This piece closes the front of a sliding air nipper's cylinder body and steadies the rear end of the blades' pivot. Take the body's front face, the centre line and the robot's mounting face as datums. The body is 45 mm wide, from 7 to 41 mm high, with M4 screws on 37 by 26 mm about height 24 mm. There a plastic guide with a collar of 24.6 by 9.6 mm, 0.8 mm long, pushes forward with up to 39 N, and must stay held when the blade unit is taken off. The pivot's 4.96 mm pilot is at height 48 mm; the parts around it come to 1.2 mm ahead of the body. Two slide guides, 7.4 mm behind the face and 14.2 mm either side, end 1.71 mm above the mounting face and take countersunk M3 screws from below. Yearly need: 2,000.

There is 1.2 mm between the body and the pivot's head, so this has to be thin sheet: stainless 304 of 0.91 mm, laser cut and folded once.

The upright face has a window of 25 by 10 mm that sits on the guide's collar and holds the guide in. Its four corner holes are 4.5 mm, for the screws that also hold the blade unit. Those come out at a blade change, so the sheet folds rearward into a foot, 11.3 mm long, under the slide guides. Two M3 screws through the foot hold the plate against the spring by themselves. The foot lies 0.8 mm above the mounting face, and its holes are countersunk, so the screw heads stay clear of the bracket.

A tapered tab rises to the pivot. Its 5 mm hole is reamed and is 0.04 mm larger than the pilot.

The part in CadQuery (millimetres):

```python
"""Front plate."""

from math import acos, atan2, cos, hypot, sin
import cadquery as cq

WIDTH = 45
BODY_H = 34
CORNER_R = 4
AXIS_Z = 24
BOLT_Y, BOLT_Z = WIDTH - 2 * CORNER_R, BODY_H - 2 * CORNER_R  # pitches of the corner screws
BOLT_CLEAR = 4.5
BODY_TOP = AXIS_Z + BODY_H / 2
FRONT_T, FOOT_Z, FOOT_END = 0.91, 0.8, 11.3
FOOT_HOLE = 5
WINDOW = (25, 10, 2.5)
TAB_W, TAB_R, TAB_HOLE = 12, 4.2, 5  # the tab behind the blades carries the pivot's rear end
SCREW_HEAD = 6
PIVOT_Z = 48
GUIDE_X = 7.4
GUIDE_Y = 14.2
GUIDES = (-GUIDE_Y, GUIDE_Y)


def tab_outline():
    """The front plate's tab, as (y, z)."""
    y, z = tangent(TAB_W, BODY_TOP, TAB_R, PIVOT_Z)
    return (
        cq.Workplane("YZ")
        .moveTo(-TAB_W / 2, BODY_TOP)
        .lineTo(TAB_W / 2, BODY_TOP)
        .lineTo(y, z)
        .threePointArc((0, PIVOT_Z + TAB_R), (-y, z))
        .close()
    )


def tangent(width, foot, radius, centre):
    """(y, z) where a slanted side, rising from a foot of this width, meets a round top."""
    angle = acos(radius / hypot(width / 2, centre - foot)) - atan2(centre - foot, width / 2)
    return radius * cos(angle), centre + radius * sin(angle)


tab = tab_outline().moveTo(0, PIVOT_Z).circle(TAB_HOLE / 2).extrude(-FRONT_T)

window = (
    cq.Workplane("YZ", origin=(0, 0, AXIS_Z))
    .rect(WINDOW[0], WINDOW[1])
    .extrude(-FRONT_T)
    .edges("|X")
    .fillet(WINDOW[2])
)

# a folded strip, bent at an inside radius of one thickness
bend_z = FOOT_Z + 2 * FRONT_T
plate = (
    cq.Workplane("XZ")
    .moveTo(0, BODY_TOP)
    .lineTo(-FRONT_T, BODY_TOP)
    .lineTo(-FRONT_T, bend_z)
    .tangentArcPoint((FRONT_T, FOOT_Z), relative=False)
    .lineTo(FOOT_END, FOOT_Z)
    .lineTo(FOOT_END, FOOT_Z + FRONT_T)
    .lineTo(FRONT_T, FOOT_Z + FRONT_T)
    .tangentArcPoint((0, bend_z), relative=False)
    .close()
    .extrude(WIDTH / 2, both=True)
    .edges("|X")
    .edges(">Z")
    .fillet(CORNER_R)
    .union(tab)
    .cut(window)
)

plate = (
    plate.copyWorkplane(cq.Workplane("YZ", origin=(0, 0, AXIS_Z)))
    .rarray(BOLT_Y, BOLT_Z, 2, 2)
    .circle(BOLT_CLEAR / 2)
    .cutBlind(-FRONT_T)
)

plate = (
    plate.copyWorkplane(cq.Workplane("YX", origin=(GUIDE_X, 0, FOOT_Z)))
    .pushPoints([(y, 0) for y in GUIDES])
    .cskHole(FOOT_HOLE, SCREW_HEAD, 90)
)

result = plate
```
